Each suspension spring on our small robot hangs between two posts, one on a moving arm and one on the fixed frame. I want a single part for both places.

Measured from the post's foot, the spring's line is 9.0 mm away on the arm and 14.4 mm away on the frame. The spring ends in full loops of 0.9 mm wire, 5.4 mm inside, which are slipped on from the free end by hand. Once seated, its coils come within 3.9 mm of the post's axis. Pull reaches 10 N, and the loops must not wander off while the arm swings through 22°. An M3 screw enters the foot by at most 4.5 mm, and the post has to be held while it is tightened. Quantity is 8,000 a year, for use indoors.

Two spring distances in one part means two grooves, at 9.0 and 14.4 mm. Each is 1.5 mm wide with a 3 mm neck, so the 0.9 mm wire drops in and stays.

The post is turned from 6061-T6 hexagon bar, in one set-up. The first 8.25 mm stay hexagonal, 5.5 mm across flats, for a spanner. The corners reach 3.2 mm from the axis, inside the 3.9 mm that the coils leave. Beyond that the post is 4.8 mm round, which the 5.4 mm loops pass over. A 1.3 mm head closes the end, for a length of 16.45 mm.

The M3 thread is 5.5 mm deep and its drilling stops at 7 mm, before the first neck, which therefore stays solid. With the spring in the far groove, that neck sees 10 N × 6.15 mm / 2.65 mm³ = 23 MPa, far below the alloy's yield.

The model, in CadQuery:

```python
"""Spring post."""

import math

import cadquery as cq

SHEET = 1.9
FRAME_Y = 86
PIVOT_W, PIVOT_LIP = 3, 0.6  # MF106ZZ, 218 N static
RING_L = 3
ARM_IN = FRAME_Y - SHEET - RING_L - PIVOT_W + PIVOT_LIP  # an arm's inboard face
POST_FLATS, POST_D, POST_NECK, GROOVE_W, GROOVE_1, POST_HEAD = 5.5, 4.8, 3, 1.5, 9, 1.3
GROOVES = (GROOVE_1, GROOVE_1 + FRAME_Y - SHEET - ARM_IN)  # the first on an arm, the second on the frame
POST_HEX_L, POST_L = GROOVE_1 - GROOVE_W / 2, GROOVES[1] + GROOVE_W / 2 + POST_HEAD
POST_THREAD, POST_DRILL = 5.5, 7


def hexagon_bar(flats, length):
    """Hexagon bar that stands on z = 0, with the corners turned off that end."""
    cone = cq.Solid.makeCone(flats / 2 - 0.1, flats / 2 - 0.1 + length, length)
    return (
        cq.Workplane("XY")
        .polygon(6, flats / math.cos(math.radians(30)))
        .extrude(length)
        .intersect(cq.Workplane(obj=cone))
    )


grooves = (
    cq.Workplane("XZ")
    .pushPoints([(POST_NECK / 2 + POST_D / 2, z) for z in GROOVES])
    .rect(POST_D, GROOVE_W)
    .revolve(360, (0, 0, 0), (0, 1, 0))
)

post = (
    cq.Workplane("XY")
    .circle(POST_D / 2)
    .extrude(POST_L)
    .edges(">Z")
    .chamfer(0.3)
    .union(hexagon_bar(POST_FLATS, POST_HEX_L))
    .cut(grooves)
    .cut(cq.Workplane("XY").circle(3 / 2).extrude(POST_THREAD))  # M3
    .cut(cq.Workplane("XY").circle(2.5 / 2).extrude(POST_DRILL))
)

result = post
```
